- Knuckles of a toy robot's hand: it holds three fingers that bend side by side.
- Datum: centre of the underside; x across the hand, y toward the fingers.
- Studs below at x ±4 mm, 4.8 mm across, 1.7 mm high. Sockets 4.77 mm wide above, at the same x and z 3.2 mm. The layers above and below end at y 3.9 mm.
- Each finger ends in a spring clip 3.5 mm wide for a round bar of 3.2 mm. The clip's corners sweep a radius of 4.02 mm about the bar.
- Each finger must turn without dragging its neighbour along.
- Load per finger: 3.5 N mm of friction, and a child's push as it snaps on.
- 200,000 a year, the same for both hands. Fits to ±0.01 mm.

One bar serves all three fingers. It lies 8 mm from the centre, which is 4.1 mm from the plate's side, so the clips' corners just clear it. At half the plate's height it also lies on the parting line of the mould.

Two posts carry the bar and part the fingers, so that turning one does not rub on the next. They are 2.9 mm wide and 6.7 mm apart, which leaves 3.8 mm for the 3.5 mm middle clip. The outer fingers sit on free ends, each 3.65 mm long. Two more posts at the ends would make the hand wider. The price is that an outer finger can slide off sideways.

The posts are round lugs of 5.8 mm that run into the plate with a broad root. The plate itself is a normal 1 x 2, moulded in ABS, which is stiff enough for a bar that should not give. The clips do the bending.

CAD program (CadQuery, mm):

```python
"""Finger plate."""

import cadquery as cq

PITCH = 8.0
PLATE = 3.2
PLAY = 0.1  # off each outer side
STUD = 4.8
GRIP = 0.03  # by which a socket is smaller than its stud: a 1 x 2 plate parts at 16 N, a 2 x 4 at about 35 N
SOCKET = STUD - GRIP  # the circle that the walls leave for a stud
STUD_HIGH = 1.7
STUD_LEAD = 0.3
WALL = (PITCH - SOCKET) / 2 - PLAY
ROOF = 1.1
ROOM = PLATE - ROOF
PIN = PITCH - SOCKET
PIN_BORE = 1.3
DIMPLE, DIMPLE_END, DIMPLE_DEEP = 3.0, 2.6, 1.5  # under each stud, against sink marks
EDGE = 0.15
MID = PLATE / 2  # balls, bars and pins stand at half a plate's height
OUT = PITCH / 2  # and half a pitch beyond its side
PIT, PIT_DEEP = 2.2, 0.3
BAR = 3.2
LUG_R, LUG_ROOT_LONG, LUG_ROOT_WIDE = 2.9, 3.0, 5.3
FINGER_PITCH = 6.7
CLIP_THICK = 3.5
CLIP_PLAY = 0.15
RIGHT, LEFT = -1, 1  # the sides of the two posts, as the sign of x


def span(studs):
    """Outside length of a piece that covers so many studs."""
    return studs * PITCH - 2 * PLAY


def pit(at):
    """Room for the scar of a pin gate, at that point of a face."""
    return cq.Workplane("XY", origin=at).circle(PIT / 2).extrude(-PIT_DEEP)


def room(nx):
    """The hollow underside, less its pins."""
    hollow = (
        cq.Workplane("XY")
        .rect(span(nx) - 2 * WALL, span(1) - 2 * WALL)
        .extrude(ROOM)
    )
    pins = (
        cq.Workplane("XY")
        .rarray(PITCH, PITCH, nx - 1, 1)
        .circle(PIN / 2)
        .extrude(ROOM)
    )
    bores = (
        cq.Workplane("XY")
        .rarray(PITCH, PITCH, nx - 1, 1)
        .circle(PIN_BORE / 2)
        .extrude(ROOM)
    )
    return hollow.cut(pins.cut(bores))


def block(nx):
    """A plain plate, one stud wide: length along x, origin in the middle of its underside."""
    studs = (
        cq.Workplane("XY", origin=(0, 0, PLATE))
        .rarray(PITCH, PITCH, nx, 1)
        .circle(STUD / 2)
        .extrude(STUD_HIGH)
        .faces(">Z")
        .edges()
        .chamfer(STUD_LEAD)
    )
    dimples = (
        cq.Workplane("XY", origin=(0, 0, ROOM))
        .rarray(PITCH, PITCH, nx, 1)
        .eachpoint(
            lambda loc: cq.Solid.makeCone(DIMPLE / 2, DIMPLE_END / 2, DIMPLE_DEEP).moved(loc),
            useLocalCoordinates=True,
        )
    )
    return (
        cq.Workplane("XY")
        .box(span(nx), span(1), PLATE, centered=(True, True, False))
        .edges()
        .chamfer(EDGE)
        .union(studs)
        .cut(pit((-(nx - 1) * PITCH / 2, 0, PLATE + STUD_HIGH)))
        .cut(room(nx))
        .cut(dimples)
    )


def lug(side, start, thick):
    """A round lug that carries a bar, off the plate's side at y = side."""
    plane = cq.Workplane("YZ", origin=(start, 0, 0))
    root = [(side - WALL / 2, MID - EDGE), (side, MID - EDGE), (side + LUG_ROOT_LONG, LUG_ROOT_WIDE / 2)]
    outline = [(y, MID - z) for y, z in root] + [(y, MID + z) for y, z in root[::-1]]
    neck = plane.polyline(outline).close().extrude(thick)
    return plane.center(side + PLAY + OUT, MID).circle(LUG_R).extrude(thick).union(neck)


def bar(length):
    return (
        cq.Workplane("YZ", origin=(-length / 2, PITCH, MID))
        .circle(BAR / 2)
        .extrude(length)
        .faces("<X or >X")
        .edges()
        .chamfer(STUD_LEAD)
    )


def make_finger_plate():
    """A bar with free ends along the +y side. Its two posts part the three fingers."""
    post = FINGER_PITCH - CLIP_THICK - 2 * CLIP_PLAY
    part = block(2)
    for side in (RIGHT, LEFT):
        part = part.union(lug(span(1) / 2, side * FINGER_PITCH / 2 - post / 2, post))
    return part.union(bar(2 * FINGER_PITCH + CLIP_THICK))


result = make_finger_plate()
```
